- Top plate of a reception robot's inner frame. It carries the turning head and the front of the torso shell.
- Datum: the head's vertical axis and this plate's underside; y points back.
- Below: four 12 mm posts with M5 threads at (±54, ±53).
- Head bearing housing: 48 mm body through the plate, flange on top, four M4 at 45° on a 58 mm circle.
- Pan motor, hung below: 12 mm boss at (0, 40), M3 at (±13.4, 39.25) and (±13.4, 54.75). The gears need this 40 mm distance.
- On top: M4 stop posts at (±37.3, -11.4), a sensor with M3 screws at (±7, -38), its lead's 12 mm grommet at (0, -60).
- Torso shell: upright face at y = -80, 4.2 mm tapping screws at x = ±48 and 5.5 mm pegs at x = ±30, all 18 up.
- Loads: 100 N down, up to 106 mm off the axis; 169 N on a stop post.
- Stay within 100 mm of the axis. 1,000 yearly.

Nearly everything here is a hole at a given place in one plane, so the part is laser-cut sheet: 3 mm aluminium 5052, which also bends well. One cut sets the housing's 48.2 mm hole and the motor's 12.2 mm hole, and so fixes the gears' 40 mm distance without adjustment.

The plate is 124 x 122 mm, which leaves 8 mm or more from the post screws to the edges. Screws pass through clearance holes into posts, housing and motor. Only the sensor's two M3 holes are tapped, since its screws come from above.

The shell needs an upright face. A tongue 110 mm wide runs forward to y = -80 and is bent up 26 mm, so the shell needs no separate bracket. It has 4.5 mm holes for the screws and 6 mm holes for the pegs, which carry the shell while the screws go in.

CAD program (CadQuery, mm):

```python
"""Shoulder plate."""

import math
import cadquery as cq

SIDES = (1, -1)
CLEAR = {3: 3.4, 4: 4.5, 5: 5.5}  # clearance holes for screws
CHASSIS_T, PLATE_T = 4, 3
BEND_R = 4
CHASSIS_Z = 18
CHASSIS_TOP = CHASSIS_Z + CHASSIS_T
DECK_GAP = 65
DECK_Z = CHASSIS_TOP + DECK_GAP
DECK_TOP = DECK_Z + PLATE_T
POST_L = 196
UPPER_POSTS = [(s * 54, t * 53) for s in SIDES for t in SIDES]  # a driver reaches their screws past a dish 142 across, which turns with the head above this plate
WAIST_Z = DECK_TOP + POST_L
SHOULDER_Z = WAIST_Z + PLATE_T + POST_L
SHOULDER_MOUNT = (48, -80, 503)
PEG_X, PEG_HOLE, FRAME_PLATE = 30, 6, (124, 122)
SMALL_GROMMET = (12, 8, 16)
MODULE = 1
PAN_TEETH = 60
PINION_TEETH = 20
PAN_CENTRES = MODULE * (PAN_TEETH + PINION_TEETH) / 2
PAN_MOTOR_SCREWS = [(s * 13.42, PAN_CENTRES + 7 + t * 7.75) for s in SIDES for t in SIDES]
PAN_HOUSING_D = 48
PAN_PCD = 58
PAN_STOP_R = 39
PAN_STOP_ANGLE = 73
HOME_Y = -38
HOME_SCREWS = 14
HOME_LEAD_Y = -60


def polar(r, degrees):
    return r * math.cos(math.radians(degrees)), r * math.sin(math.radians(degrees))


def ring(r, count, start=0):
    return [polar(r, start + 360 * k / count) for k in range(count)]


def pair(centre, dx, dy):
    return [(centre[0] + s * dx / 2, centre[1] + s * dy / 2) for s in SIDES]


PAN_SCREWS = ring(PAN_PCD / 2, 4, 45)
PAN_STOPS = [polar(PAN_STOP_R, s * PAN_STOP_ANGLE - 90) for s in SIDES]
SHOULDER_TAPS = {3: pair((0, HOME_Y), HOME_SCREWS, 0)}

x, y, z = SHOULDER_MOUNT
flange_top = z + 8 - SHOULDER_Z
outer_r = BEND_R + PLATE_T

# The section of a bent sheet
flange = (
    cq.Workplane("YZ")
    .moveTo(y, flange_top)
    .lineTo(y, outer_r)
    .tangentArcPoint((outer_r, -outer_r))
    .lineTo(0, 0)
    .lineTo(0, PLATE_T)
    .lineTo(y + outer_r, PLATE_T)
    .tangentArcPoint((-BEND_R, BEND_R))
    .lineTo(y + PLATE_T, flange_top)
    .close()
    .extrude(x + 7, both=True)
)

plate = (
    cq.Workplane("XY")
    .rect(*FRAME_PLATE)
    .extrude(PLATE_T)
    .edges("|Z")
    .fillet(6)
    .union(flange)
)

# Round holes: (diameter, centres) for each size
for d, centres in (
    *SHOULDER_TAPS.items(),
    (CLEAR[3], PAN_MOTOR_SCREWS),
    (CLEAR[4], PAN_SCREWS + PAN_STOPS),
    (CLEAR[5], UPPER_POSTS),
    (PAN_HOUSING_D + 0.2, [(0, 0)]),
    (12.2, [(0, PAN_CENTRES)]),
    (SMALL_GROMMET[0], [(0, HOME_LEAD_Y)]),
):
    plate = plate.cut(cq.Workplane("XY").pushPoints(centres).circle(d / 2).extrude(PLATE_T))

# Pairs of holes for the front shell, in the flange
for d, hole_x in ((CLEAR[4], x), (PEG_HOLE, PEG_X)):
    plate = plate.cut(
        cq.Workplane("XZ", origin=(0, y, 0))
        .pushPoints([(s * hole_x, z - SHOULDER_Z) for s in SIDES])
        .circle(d / 2)
        .extrude(-PLATE_T)
    )

result = plate
```
